- Function: melt filament in a 3D printer's print head, at up to 260 °C.
- Datum: nozzle axis at the block's underside; x right, y back, z up.
- Nozzle: M6 x 1, from below. Heat break: M6 x 1, from above, with 6 mm of thread below its neck. They must meet and seal against each other at z = 6.
- Heater: 6 x 20 mm cartridge, 40 W, of which the middle 14 mm is heated; it lies along x behind the nozzle, leads to the right.
- Temperature sensor: 3 x 15 mm cartridge, along x in front of the nozzle.
- Both cartridges must be held firmly and be replaceable.
- Plastic housing: front wall at y = -14, ceiling at z = 17; its left wall starts at x = -13, z = 12 and slopes in to x = -11 at z = 14. Keep at least 3 mm away.
- Warm-up should take about a minute or two. 100 a year.

Aluminium 6061-T6 spreads the heat well and stands 260 °C at this small load. The block is a piece of flat bar, sawn to 16 x 23 x 12 mm, and all the rest is straight holes.

The height of 12 mm gives nozzle and break 6 mm of thread each, so they jam against each other in the middle of one through thread. The 16 mm width covers the whole heated length of the cartridge; a heated part in open air would burn out.

The heater lies 8.5 mm behind the axis, with 2.5 mm of metal between it and the thread. The sensor is 5.8 mm in front, with 1.3 mm between, so it reads close to the melt. An M3 set screw from below holds each.

The finished block weighs about 9 g. Heating it by 240 K takes 9 x 0.9 x 240 / 40 = 49 s before losses. It stays 5 mm from the plastic in front and above, and 3.6 mm at its upper left edge.

CAD program (FreeCAD, mm):

```python
"""Heater block."""

import FreeCAD as App
import Part
from FreeCAD import Vector

HOT_THREAD = 6
BLOCK_W = 16
BLOCK_H = 12
BLOCK_Y = (-9, 14)
BLOCK_SCREW_X = -4.5
HEATER_Y, HEATER_Z, HEATER_D, SENSOR_Y, SENSOR_Z, SENSOR_D = 8.5, 7, 6, -5.8, 5.5, 3  # in the block
RIGHT, UP = Vector(1, 0, 0), Vector(0, 0, 1)


def hole(shape, d, at, way, depth):
    """A hole from its mouth inward."""
    return shape.cut(Part.makeCylinder(d / 2, depth, Vector(*at), way))


heater = Part.makeBox(BLOCK_W, BLOCK_Y[1] - BLOCK_Y[0], BLOCK_H, Vector(-BLOCK_W / 2, BLOCK_Y[0], 0))
heater = hole(heater, HOT_THREAD, (0, 0, 0), UP, BLOCK_H)
for y, z, d in ((HEATER_Y, HEATER_Z, HEATER_D), (SENSOR_Y, SENSOR_Z, SENSOR_D)):
    heater = hole(heater, d, (-BLOCK_W / 2, y, z), RIGHT, BLOCK_W)
    heater = hole(heater, 3, (BLOCK_SCREW_X, y, 0), UP, z)  # M3

result = heater.removeSplitter()
Part.show(result)
```
